The robot's plastic skirt is in a front and a rear shell that meet on each side. At each joint a stay has to hold them to the chassis.

Datum: the floor plate's top, with x outward. The upper deck's underside is 217 mm higher. The front shell's inner face passes x = 0.15 at plate level and leans outward 2° as it rises. Two M4 screws come through it, square to the face, at heights 51 and 191. They end in threaded lugs on the rear shell, which reach behind the stay and can be set to suit its thickness. The lugs' roots begin 11 mm behind the screws' line. On that line the plate, which ends at x = -11, has 4.5 mm holes at x = -18 and -30, and the deck, which ends at x = 6, has one at x = -18.

If the robot drives against a wall, each stay takes 60 N along travel. Plate and deck can be reached with a driver only from below and above. One shape should serve left and right. 1,000 a year.

The stay is a C of 2 mm DC01, laser-cut, bent and zinc-plated. It stands between plate and deck. As drawn it fills the 217 mm exactly, and one bent a little too high would jam there, so it is ordered at 217 mm +0/-0.6. The screws then pull its springy flanges against plate and deck, and it needs no adjustment.

Its web leans 2° with the shell. The screws then pull shell, web and lug flat together, through 5 mm holes at 51 and 191 mm.

The web is 18 mm wide, which leaves 2 mm to the lugs' roots. It takes the 60 N edgewise. Counted as a beam on its two ends, that is 60 × 217 / 4 = 3.3 N m on about 106 mm³, or 31 MPa.

Both flanges point inward, one on the plate and one under the deck. As no spanner reaches inside, they carry M4 clinch nuts: two in the foot, so that it cannot turn, and one at the top. The shape is symmetrical about its middle, so the same piece fits both sides.

The part in FreeCAD (millimetres):

```python
"""Skirt stay. Stands between floor plate and upper deck at a seam of the skirt, clamped between front shell and lugs; its web leans with the skirt, and faces +x."""

import math
import FreeCAD as App
import Part
from FreeCAD import Vector


def tan(angle):
    return math.tan(math.radians(angle))


CLINCH = {3: (4.2, 6.3, 1.5), 4: (5.4, 7.9, 2), 6: (8.7, 11, 4), 8: (10.5, 12.7, 5.5)}  # self-clinching nuts: shank, body, height
SHEET = 2  # thickness
SEAM_Z = 296
SKIRT_LEAN = 2
SKIRT_FIX_Z = (125, 265)
SKIRT_HOLE = 5
FLOOR_Z = 70
FLOOR_T = 4
FLOOR_TOP = FLOOR_Z + FLOOR_T
DECK_T = 5
DECK_Z = SEAM_Z - DECK_T
POST_L = DECK_Z - FLOOR_TOP
SKIRT_STAY_W, SKIRT_STAY_FOOT, SKIRT_STAY_FIX, SKIRT_STAY_TOP_FIX = 18, 38, [(-18, 0), (-30, 0)], (-18, 0)


def folded(corners, t, width):
    """A sheet of thickness t and the given width along y, bent with an inside radius of t, about its middle line in x and z."""
    points = [Vector(x, 0, z) for x, z in corners]
    normals = [Vector(a.z - b.z, 0, b.x - a.x).normalize() for a, b in zip(points, points[1:])]
    bends = list(zip(normals, normals[1:]))
    mitres = [normals[0], *[(m + n) * (1 / (1 + m.dot(n))) for m, n in bends], normals[-1]]
    outline = [p - m * (t / 2) for p, m in zip(points, mitres)] + [p + m * (t / 2) for p, m in zip(points, mitres)][::-1]
    profile = Part.Face(Part.makePolygon(outline + outline[:1]))
    profile.translate(Vector(0, -width / 2, 0))
    sheet = profile.extrude(Vector(0, width, 0))

    inside, outside = [], []
    for p, mitre, (m, n) in zip(points[1:], mitres[1:], bends):
        inward = mitre * math.copysign(t / 2, m.x * n.z - m.z * n.x)
        inside.append(p + inward)
        outside.append(p - inward)
    for places, radius in ((inside, t), (outside, 2 * t)):
        edges = [e for e in sheet.Edges if any((e.CenterOfMass - p).Length < 0.01 for p in places)]
        sheet = sheet.makeFillet(radius, edges)
    return sheet


def hole(diameter, position, axis):
    """A drill that reaches two sheets deep to either side of position."""
    return Part.makeCylinder(diameter / 2, 4 * SHEET, position - axis * (2 * SHEET), axis)


SKIRT_STAY_WEB = [Vector((z - FLOOR_TOP) * tan(SKIRT_LEAN), 0, z - FLOOR_TOP) for z in SKIRT_FIX_Z]

mid = SHEET / 2
low, high = [(z * tan(SKIRT_LEAN) - mid, z) for z in (mid, POST_L - mid)]
stay = folded([(-SKIRT_STAY_FOOT, low[1]), low, high, (high[0] - SKIRT_STAY_FOOT - SHEET, high[1])], SHEET, SKIRT_STAY_W)

up = Vector(0, 0, 1)
out = Vector(1, 0, -tan(SKIRT_LEAN)).normalize()
holes = [hole(CLINCH[4][0], Vector(x, y, 0), up) for x, y in SKIRT_STAY_FIX]
holes.append(hole(CLINCH[4][0], Vector(*SKIRT_STAY_TOP_FIX, POST_L), up))
holes += [hole(SKIRT_HOLE, p, out) for p in SKIRT_STAY_WEB]

result = stay.cut(holes)
Part.show(result)
```
